- Houses a small rotary potentiometer, guides its shaft, stops its rotation and holds it to a host board.
- Datum: shaft axis and the front face of a resistor board, 12 mm wide and 0.8 mm thick. Its side edges have four notches, 2.25 mm wide and 0.6 mm deep, 2.7 mm above and below the axis.
- Ink on that face reaches 5.0 mm radius; stay 0.3 mm clear.
- Rotor: 6.2 mm journal with 0.1 mm play; flange of 3.9 mm radius; a 24° lug, 2.0 to 4.0 mm forward, on a disc of 5.0 mm radius, turning 300° with the dead angle at the bottom.
- An 8.0 mm spring washer presses on a flat 4.6 mm forward.
- Host board: 1.6 mm thick, 10 mm below the axis, with 2 mm slots centred 3.3 mm forward, outer edges 13.8 mm apart; soldered.
- Loads: 0.3 N·m on the lug, 55 N rearward on the resistor board (50 from the shaft and 5 from the washer).
- Indoors; 2,000,000 a year.

One strip of 0.4 mm quarter-hard DC01 steel can do all these jobs, and tin lets it solder. At this volume it comes from a progressive die.

- **Bearing:** a collar drawn 1.0 mm high with a 6.3 mm bore guides the journal over more than the bare sheet's 0.4 mm.
- **Closing:** the walls stand on the resistor board. Four 2.0 mm tabs pass its notches and fold under it. At 13.8 N each and a 1.1 mm lever they see 284 MPa, against a yield of 310, and they lap the board by 0.7 mm. A reach of 1.3 mm would give 335 MPa, 8% over, and they would take a set. They stay straight until assembly.
- **Stop:** the lower lip is hemmed under the face and ends in a 36° tongue. With the 24° lug that leaves 300°. The tongue stands 4.2 mm from the axis, clear of the flange by 0.3 mm and of the washer by 0.2.
- **Mounting:** the walls step out to 7.4 mm feet and 1.8 mm legs. Kinks 14.4 mm across catch under the host board.

A small window cuts each side fold.

The part in FreeCAD (millimetres):

```python
"""Frame. Z runs forward along the shaft from the resistor board's face, and Y runs up from the axis.

FRONT here is the lower side, towards the host board, and BACK the upper side.
"""

import math

import FreeCAD as App
import Part
from FreeCAD import Vector

AXIS_HEIGHT = 10.0
LEG_Z, LEG_WIDTH, LEG_LENGTH, LEG_POINT = 3.3, 1.8, 4.0, 0.8
KINK_START, KINK_PEAK, KINK, KINK_R = 0.4, 2.0, 0.7, 1.2  # the crest lies just under the host board
SHEET, FOLD_R, TIGHT_R, EDGE_R = 0.4, 0.4, 0.3, 0.2
WIDTH, BACK, FRONT = 12.0, 5.7, 6.3
HEIGHT = 5.0
COLLAR_BORE, COLLAR_D, COLLAR_H, COLLAR_R = 6.3, 6.8, 1.0, 0.3  # its wall is ironed thinner
WINDOW_WIDTH, WINDOW_X, WINDOW_DROP, WINDOW_R = 1.6, 4.9, 1.4, 0.3
SIDE_END, BACK_WIDTH, CORNER_R, WRAP_R, WRAP_GAP = 3.8, 6.4, 1.2, 1.4, 0.2
NOTCH_END, JOG_Y, JOG_RUN, JOG, FOOT_Y, FOOT_WIDTH = 6.2, 6.6, 0.8, 0.6, 8.3, 7.4
TAB_Y = 2.7
TAB_WIDTH, TAB_REACH, CLINCH_R = 2.0, 1.1, 0.2  # clinched under the track board; a reach over 1.2 would yield
HEM_REACH, STOP_ANGLE, ROTOR_GAP = 4.6, 36, 0.3  # stop on the hemmed lip, and its gap to the rotor
BOARD_T = 0.8
DISC_R = 5.0
DISC_T = 1.0
FLANGE_R = 3.9
WIPER_ROOM = 1.0
WALL_X, FACE_MID = (WIDTH - SHEET) / 2, HEIGHT - SHEET / 2
FACE_X, FACE_FRONT, FACE_BACK = WIDTH / 2 - FOLD_R - SHEET, FRONT - TIGHT_R - SHEET, BACK - TIGHT_R - SHEET
WALL_TOP, LEG_TOP = HEIGHT - FOLD_R - SHEET - EDGE_R, HEIGHT - SHEET
HEM_Z, STOP_Y = FACE_MID - 2 * TIGHT_R - SHEET, FLANGE_R + ROTOR_GAP + SHEET / 2
FOLD_LINE = [(0, FACE_MID), (WALL_X, FACE_MID, FOLD_R), (WALL_X, 0)]
BACK_LINE = [(0, FACE_MID), (BACK - SHEET / 2, FACE_MID, TIGHT_R), (BACK - SHEET / 2, 0)]
STOP_LINE = [(-FACE_FRONT, HEM_Z), (-STOP_Y, HEM_Z, TIGHT_R), (-STOP_Y, WIPER_ROOM + DISC_T + ROTOR_GAP)]
WRAP_LINE = [(WALL_X, 0), (WALL_X, BACK - SHEET / 2, WRAP_R), (BACK_WIDTH / 2 + WRAP_GAP, BACK - SHEET / 2)]
LEG_LINE = [(WALL_X, 0), (WALL_X, -JOG_Y, FOLD_R), (WALL_X + JOG, -JOG_Y - JOG_RUN, FOLD_R),
            (WALL_X + JOG, -AXIS_HEIGHT - KINK_START, FOLD_R), (WALL_X + JOG + KINK, -AXIS_HEIGHT - KINK_PEAK, KINK_R),
            (WALL_X + JOG, -AXIS_HEIGHT - LEG_LENGTH)]
TAB_LINE = [(WALL_X, 0), (WALL_X, -BOARD_T - SHEET / 2, CLINCH_R), (WALL_X - TAB_REACH, -BOARD_T - SHEET / 2)]

XY = App.Rotation()
YZ = App.Rotation(Vector(1, 1, 1), 120)  # normal to +X
XZ = App.Rotation(Vector(1, 0, 0), 90)  # normal to -Y


def prism(outline, length, origin=Vector(0, 0, 0), plane=XY):
    """Outline set on a plane and extruded along its normal."""
    solid = outline.extrude(Vector(0, 0, length))
    solid.Placement = App.Placement(origin, plane)
    return solid


def strip(line, thickness):
    """Section of a bent strip about its middle line."""
    points = [Vector(p[0], p[1], 0) for p in line]
    runs = [(b - a).normalize() for a, b in zip(points, points[1:])]
    normals = [Vector(-run.y, run.x, 0) for run in runs]
    left, right = [], []
    for p, m, n in zip(line, normals[:1] + normals, normals + normals[-1:]):
        shift = (m + n) * (thickness / 2 / (1 + m.dot(n)))
        radii = (p[2], p[2] + thickness) if p[2:] else (0, 0)
        if m.cross(n).z < 0:  # a right turn has its inside on the right
            radii = radii[::-1]
        left.append((p[0] + shift.x, p[1] + shift.y, radii[0]))
        right.append((p[0] - shift.x, p[1] - shift.y, radii[1]))
    return rounded(*right, *left[::-1])


def rounded(*corners):
    """Closed outline; a corner is (u, v), or (u, v, radius)."""
    points = [Vector(c[0], c[1], 0) for c in corners]
    bends = []
    for i, corner in enumerate(corners):
        p = points[i]
        a = (points[i - 1] - p).normalize()
        b = (points[(i + 1) % len(points)] - p).normalize()
        radius = corner[2] if corner[2:] else 0
        half = a.getAngle(b) / 2
        start, end = p + a * (radius / math.tan(half)), p + b * (radius / math.tan(half))
        middle = None
        if radius:
            middle = p + (a + b).normalize() * (radius / math.sin(half) - radius)
        bends.append((start, middle, end))
    edges = []
    for i, (start, middle, end) in enumerate(bends):
        previous = bends[i - 1][2]
        if (start - previous).Length > 1e-6:  # neighbouring arcs may meet
            edges.append(Part.LineSegment(previous, start).toShape())
        if middle is not None:
            edges.append(Part.Arc(start, middle, end).toShape())
    return Part.Face(Part.Wire(edges))


def circle_edge(part, radius, z):
    """The round edge of that radius at that height."""
    rings = [edge for edge in part.Edges if isinstance(edge.Curve, Part.Circle)]
    return min(rings, key=lambda edge: abs(edge.Curve.Radius - radius) + abs(edge.Curve.Center.z - z))


def face_outline():
    """Right half of the frame's face, inside the folds."""
    return rounded((0, -FACE_FRONT), (FACE_X, -FACE_FRONT), (FACE_X, FACE_BACK, CORNER_R), (0, FACE_BACK))


def sector(start, angle):
    """Wedge about the shaft's axis, from a bearing through an angle."""
    bearings = [math.radians(a) for a in (start, start + angle)]
    return rounded((0, 0), *[(WIDTH * math.cos(a), WIDTH * math.sin(a)) for a in bearings])


def hem_outline():
    """Right half of the hem under the face, clear of the lug's path."""
    hem = rounded((0, -FACE_FRONT), (FACE_X, -FACE_FRONT), (FACE_X, -HEM_REACH, EDGE_R), (0, -HEM_REACH))
    path = Part.Circle(Vector(0, 0, 0), Vector(0, 0, 1), DISC_R + ROTOR_GAP).toShape()
    return hem.cut(Part.Face(Part.Wire(path))).Faces[0]


def side_outline():
    """Side wall with its relief notch, the foot that stands on the host board, and the pointed leg, as (y, z)."""
    foot, seat, tip = -FOOT_Y, -AXIS_HEIGHT, -AXIS_HEIGHT - LEG_LENGTH
    half = [(foot, FOOT_WIDTH / 2), (seat, FOOT_WIDTH / 2), (seat, LEG_WIDTH / 2),
            (tip + LEG_POINT, LEG_WIDTH / 2), (tip, LEG_POINT / 2)]
    rim = [(-NOTCH_END, WALL_TOP), (-NOTCH_END, LEG_TOP), (foot, LEG_TOP), *[(y, LEG_Z + z) for y, z in half],
           *[(y, LEG_Z - z) for y, z in half[::-1]], (foot, 0)]
    return rounded((BACK, 0), (BACK, WALL_TOP), *[(y, z, EDGE_R) for y, z in rim])


# face, side fold and back wall of the right half
face = prism(face_outline(), -SHEET, Vector(0, 0, HEIGHT))
side_fold = prism(strip(FOLD_LINE, SHEET), SIDE_END + FACE_FRONT, Vector(0, SIDE_END, 0), XZ)
back_wall = prism(strip(BACK_LINE, SHEET), BACK_WIDTH / 2, plane=YZ)

# lip, hemmed back under the face
lip_z = (FACE_MID + HEM_Z) / 2
outer_top = Vector(-FACE_FRONT, lip_z + TIGHT_R + SHEET, 0)
outer_middle = Vector(-FACE_FRONT - TIGHT_R - SHEET, lip_z, 0)
outer_bottom = Vector(-FACE_FRONT, lip_z - TIGHT_R - SHEET, 0)
inner_bottom = Vector(-FACE_FRONT, lip_z - TIGHT_R, 0)
inner_middle = Vector(-FACE_FRONT - TIGHT_R, lip_z, 0)
inner_top = Vector(-FACE_FRONT, lip_z + TIGHT_R, 0)
lip_wire = Part.Wire([
    Part.Arc(outer_top, outer_middle, outer_bottom).toShape(),
    Part.LineSegment(outer_bottom, inner_bottom).toShape(),
    Part.Arc(inner_bottom, inner_middle, inner_top).toShape(),
    Part.LineSegment(inner_top, outer_top).toShape(),
])
lip = prism(Part.Face(lip_wire), FACE_X, plane=YZ)

# the hem spreads the load of the stop, a tooth with its end turned down
hem = prism(hem_outline(), SHEET, Vector(0, 0, HEM_Z - SHEET / 2))
stop = prism(strip(STOP_LINE, SHEET), FACE_X, plane=YZ).common(prism(sector(-90, STOP_ANGLE / 2), HEIGHT))

# side wall: wrapped round the back corner, stepped out to the foot, kinked at the leg
side_wall = prism(strip(WRAP_LINE[:0:-1] + LEG_LINE[1:], SHEET), 2 * WIDTH, Vector(0, 0, -WIDTH))
side_wall = side_wall.common(prism(side_outline(), WIDTH, plane=YZ))

# tabs and window
tabs = [
    prism(strip(TAB_LINE, SHEET), TAB_WIDTH, Vector(0, y + TAB_WIDTH / 2, 0), XZ)
    for y in (TAB_Y, -TAB_Y)
]
window = prism(
    rounded(
        (WINDOW_X, -WINDOW_WIDTH / 2, WINDOW_R),
        (WIDTH - WINDOW_X, -WINDOW_WIDTH / 2, WINDOW_R),
        (WIDTH - WINDOW_X, WINDOW_WIDTH / 2, WINDOW_R),
        (WINDOW_X, WINDOW_WIDTH / 2, WINDOW_R),
    ),
    WINDOW_DROP,
    Vector(0, 0, HEIGHT - WINDOW_DROP),
)
frame = face.multiFuse([side_fold, back_wall, lip, hem, stop, side_wall, *tabs]).removeSplitter().cut(window)
frame = frame.fuse(frame.mirror(Vector(0, 0, 0), Vector(1, 0, 0))).removeSplitter()

# drawn collar, the shaft's front bearing
collar = Part.makeCylinder(COLLAR_D / 2, COLLAR_H, Vector(0, 0, HEIGHT))
bore = Part.makeCylinder(COLLAR_BORE / 2, HEIGHT + 2 * COLLAR_H)
frame = frame.fuse(collar).cut(bore)
frame = frame.makeFillet(
    COLLAR_R,
    [circle_edge(frame, COLLAR_D / 2, HEIGHT), circle_edge(frame, COLLAR_BORE / 2, HEIGHT - SHEET)],
)

result = frame
Part.show(result)
```
